- Closes the upper front of a camera quadcopter's hull. Datum: x forward, y left, z up from the belly, in mm.
- Frame below: flat rim at z 57, half width 30.7 at x -11, 35.7 at x 25, 39.8 at x 76 and 37.7 at x 124.
- Tail cap butts at x -11 (71 high in the middle), nose cap at x 124 (73 high).
- Four 1.6 mm thread-forming screws come up from below: at (27.5, ±32), 3.7 above a seat at z 57; at (103.5, ±31), 3.5 above a seat at z 65.3.
- A satellite antenna, 25 square round x 100, reaches z 72 and receives through this part.
- At x 75 a hinge head stands out to about y ±42 and must be hidden. It sits on a lug face through (75.2, ±36.8, 47.9) that leans 13 degrees outward. Above that face the frame's side is open between x 66.4 and 84, so the rim is broken there.
- Cooling air enters at the front edge and leaves between x 3 and 22.
- Outdoors, gripped by hand. 150,000 a year.

The antenna decides the material: the cover has to pass radio, so it is plastic. PC-ABS moulds into a stiff, tough skin at 1.4 mm. The crown runs at about z 76 over the antenna's middle, which leaves 2.5 mm of air there; the roof falls toward the nose, and leaves only 1 mm over the antenna's front corners.

The mould opens straight up. Four 3.8 mm bosses hang from the roof to the given seats, with 1.25 mm pilots 4.6 deep, so neither screw length bottoms. No screw shows from above.

Over each hinge the side bulges into a skirt with 1.2 mm walls. Its lower edge is cut parallel to the leaning lug face, 0.05 mm above it, so the hinge head is covered and the cover still drops on from above.

Air comes in through a notch 3 mm deep in the front edge, and leaves through two slanted slots on each side.

The part in build123d (millimetres):

```python
"""Top cover."""

import math
from functools import cache
from build123d import *

CUT = Mode.SUBTRACT
WALL = 1.4  # moulded shells
PILOT = 1.25
BOSS = 3.8
SEAM = 57
NOSE_X = 124
STEP_X = 84
TAIL_CAP_X = -11
ROOF = [(TAIL_CAP_X, 30.7, 28.5, 64, 4, 20.8, 70.8, 71.5), (25, 35.7, 32, 64.5, 5, 21.8, 73.6, 74.4), (56, 39.3, 35, 66.5, 5, 22, 75.6, 76.5),
        (76, 39.8, 37, 73, 5, 21.5, 76.2, 77), (104, 39.2, 37, 73, 7, 21, 75, 75.8), (NOSE_X, 37.7, 36.8, 71.8, 9, 20, 72.7, 73.3)]
COVER_SCREWS = [(27.5, 32), (103.5, 31)]
DECK_T = 1.2
BAY_ROOF = 64.1
FRONT_HINGE = (74.5, 34.9, 39)
FRONT_AZIMUTH = 69.4
FRONT_DROOP = 13.1
LUG_GAP = 7.4
LUG_T = 1.7


def tan(degrees):
    return math.tan(math.radians(degrees))


def polar(radius, degrees):
    return radius * math.cos(math.radians(degrees)), radius * math.sin(math.radians(degrees))


def outline(corners, plane=Plane.XY):
    """A closed wire through corners (u, v) or (u, v, radius)."""
    points, turns, edges = [Vector(*c[:2]) for c in corners], [], []
    for k, (p, corner) in enumerate(zip(points, corners)):
        back, on = (points[k - 1] - p).normalized(), (points[(k + 1) % len(points)] - p).normalized()
        half, r = math.radians(back.get_angle(on)) / 2, corner[2] if len(corner) > 2 else 0
        turns.append([p + back * (r / math.tan(half)), p + (back + on).normalized() * (r / math.sin(half) - r), p + on * (r / math.tan(half))] if r else [p])
    for turn, following in zip(turns, turns[1:] + turns[:1]):
        edges += [Edge.make_three_point_arc(*turn)] if len(turn) > 1 else []
        edges.append(Edge.make_line(turn[-1], following[0]))
    return plane * Wire(edges)


def inward(corners):
    """The inward normal of each side."""
    points = [Vector(*c[:2]) for c in corners]
    sides = list(zip(points, points[1:] + points[:1]))
    turn = math.copysign(1, sum(a.cross(b).Z for a, b in sides))
    return [Vector(0, 0, turn).cross((b - a).normalized()) for a, b in sides]


def inset(corners, by):
    """The same outline with its sides moved in by one amount, or by one for each side."""
    normals, by, moved = inward(corners), by if isinstance(by, list) else [by] * len(corners), []
    for k, corner in enumerate(corners):
        m, n = normals[k - 1], normals[k]
        cross = m.cross(n).Z
        if abs(cross) < 0.15:
            shift = (m + n) * ((by[k - 1] + by[k]) / 2 / (1 + m.dot(n)))
        else:
            shift = Vector(by[k - 1] * n.Y - by[k] * m.Y, by[k] * m.X - by[k - 1] * n.X) / cross
        convex = n.dot(Vector(*corners[k - 1][:2]) - Vector(*corner[:2])) > 0
        radius = [max(r - by[k] * (1 if convex else -1), 0.25) for r in corner[2:] if r]
        moved.append((corner[0] + shift.X, corner[1] + shift.Y, *radius))
    return moved


def about_x(half):
    """A plan outline from its left half."""
    return [*half, *((u, -v, *r) for u, v, *r in half[::-1] if v)]


def about_z(half):
    """A cross-section from its left half."""
    return [*half, *((-u, v, *r) for u, v, *r in half[::-1] if u)]


def oblong(x0, x1, y0, y1, r=0):
    return [(x0, y0, r), (x1, y0, r), (x1, y1, r), (x0, y1, r)]


def prism(corners, z0, z1, draft=0.0, plane=Plane.XY):
    """The outline at z0, drawn to z1 and leaning in by the draft."""
    if not draft:
        return Solid.extrude(Face(outline(corners, plane.offset(z0))), plane.z_dir * (z1 - z0))
    return Solid.make_loft([outline(corners, plane.offset(z0)), outline(inset(corners, abs(z1 - z0) * tan(draft)), plane.offset(z1))], True)


def block(x0, x1, y0, y1, z0, z1, draft=0.0, r=0, plane=Plane.XY):
    return prism(oblong(x0, x1, y0, y1, r), z0, z1, draft, plane)


def peg(d, z0, z1, at=(0, 0), draft=0.0, plane=Plane.XY):
    """A cylinder of diameter d at z0, drawn to z1 and leaning in by the draft."""
    base, length = Plane(plane.from_local_coords((*tuple(at)[:2], z0)), plane.x_dir, plane.z_dir * (z1 - z0)), abs(z1 - z0)
    return Solid.make_cone(d / 2, d / 2 - length * tan(draft), length, base) if draft else Solid.make_cylinder(d / 2, length, base)


def above(plane, z=0.0):
    """All that lies above a plane."""
    return block(-300, 300, -300, 300, z, z + 300, plane=plane)


def both(*shapes):
    return [s for shape in shapes for s in (shape, shape.mirror(Plane.XZ))]


def eased(rows, count):
    """Rows at even steps on curves that pass through the given rows without overshooting them."""
    steps = [b[0] - a[0] for a, b in zip(rows, rows[1:])]
    rates = [[(v - u) / h for u, v in zip(a, b)] for a, b, h in zip(rows, rows[1:], steps)]
    slopes = [rates[0], *([2 * p * q / (p + q) if p * q > 0 else 0 for p, q in zip(a, b)] for a, b in zip(rates, rates[1:])), rates[-1]]
    out = []
    for i in range(count):
        x = rows[0][0] + i * sum(steps) / (count - 1)
        k = max(j for j in range(len(steps)) if rows[j][0] <= x)
        t, h = (x - rows[k][0]) / steps[k], steps[k]
        out.append([(1 + 2 * t) * (1 - t) ** 2 * a + t * (1 - t) ** 2 * h * p + t * t * (3 - 2 * t) * b + t * t * (t - 1) * h * q
                    for a, b, p, q in zip(rows[k], rows[k + 1], slopes[k], slopes[k + 1])])
    return out


def skin(sections, wall=0.0, ends=(0, 0), smooth=False):
    """A body along X through sections (x, corners), or the room inside a wall; ends moves the first and the last section along X."""
    wires = []
    for k, (x, corners) in enumerate(sections):
        if wall:
            near = [s for s in sections[max(k - 1, 0):k + 2] if s[0] != x]
            middle = lambda c, i: (Vector(*c[i][:2]) + Vector(*c[(i + 1) % len(c)][:2])) / 2
            slopes = [sum(abs(n.dot(middle(c, i) - middle(corners, i)) / (u - x)) for u, c in near) / len(near) for i, n in enumerate(inward(corners))]
            corners = inset(corners, [wall * math.hypot(1, s) for s in slopes])
        wires.append(outline(corners, Plane.YZ.offset(x + (ends[0] if k == 0 else ends[1] if k == len(sections) - 1 else 0))))
    return Solid.make_loft(wires, not smooth)


def slanted(azimuth, droop, side=1):
    x, y = polar(math.cos(math.radians(droop)), azimuth)
    return Vector(x, side * y, -math.sin(math.radians(droop)))


def front_hinge(side=1):
    """x along the open front arm, z the hinge axis."""
    x, y, z = FRONT_HINGE
    return Plane((x, side * y, z), slanted(FRONT_AZIMUTH, FRONT_DROOP, side), slanted(FRONT_AZIMUTH, FRONT_DROOP - 90, side))


@cache
def roof(wall=0.0):
    sections = [(x, about_z([(rim + 4 * (rim - y) / (z - SEAM), SEAM - 4), (y, z, r), (edge, edge_z, 4), (0, crown, 200)]))
                for x, rim, y, z, r, edge, edge_z, crown in eased(ROOF, 16)]
    return skin(sections, wall, (-1, 1) if wall else (0, 0), smooth=True)


HINGE_WINDOW = (66.4, STEP_X)  # x of the opening in the frame's rim over each hinge


def hinge_skirt(wall=0.0):
    """The top cover's bulge over a front hinge."""
    (x0, x1), w = HINGE_WINDOW, wall
    low = [(x0 + 0.1 + w * 1.6, 39.6 - w * 0.2), (70.6 + w * 0.4, 43.3 - w, 3), (79.4 - w * 0.4, 43.3 - w, 3), (x1 - 0.1 - w * 1.6, 39.8 - w * 0.2), (x1 - 0.1 - w * 1.6, 38.2 - w), (x0 + 0.1 + w * 1.6, 38.2 - w)]
    rows = [(44, 0), (51, 0.25), (59, 3.6)]
    return Solid.make_loft([outline([(x, y - (lean if y > 42 - w else lean * 0.12), *r) for x, y, *r in low], Plane.XY.offset(z)) for z, lean in rows], True)


with BuildPart() as cover:
    add(roof())
    add([roof(WALL), block(-20, 130, -50, 50, 40, SEAM)], mode=CUT)
    add(both((hinge_skirt() - hinge_skirt(1.2) - block(60, 90, 30, 38.6, 40, 60)) & above(front_hinge(), LUG_GAP + LUG_T + 0.05)))
    for at, z in zip(COVER_SCREWS, (SEAM, BAY_ROOF + DECK_T)):
        add(both(peg(BOSS, z, 76, at, -1) & roof(WALL / 2)))
        add(both(peg(PILOT, z - 1, z + 4.6, at)), mode=CUT)
    add(prism(about_x([(NOSE_X + 1, 19), (NOSE_X - 3, 16.5, 1)]), 68, 80), mode=CUT)  # air inlet
    add(both(*[prism([(x, 23.5), (x + 3.2, 23.5), (x - 5.3, 29), (x - 8.5, 29)], 60, 80) for x in (12, 18.5)]), mode=CUT)  # air outlets

result = cover.part
```
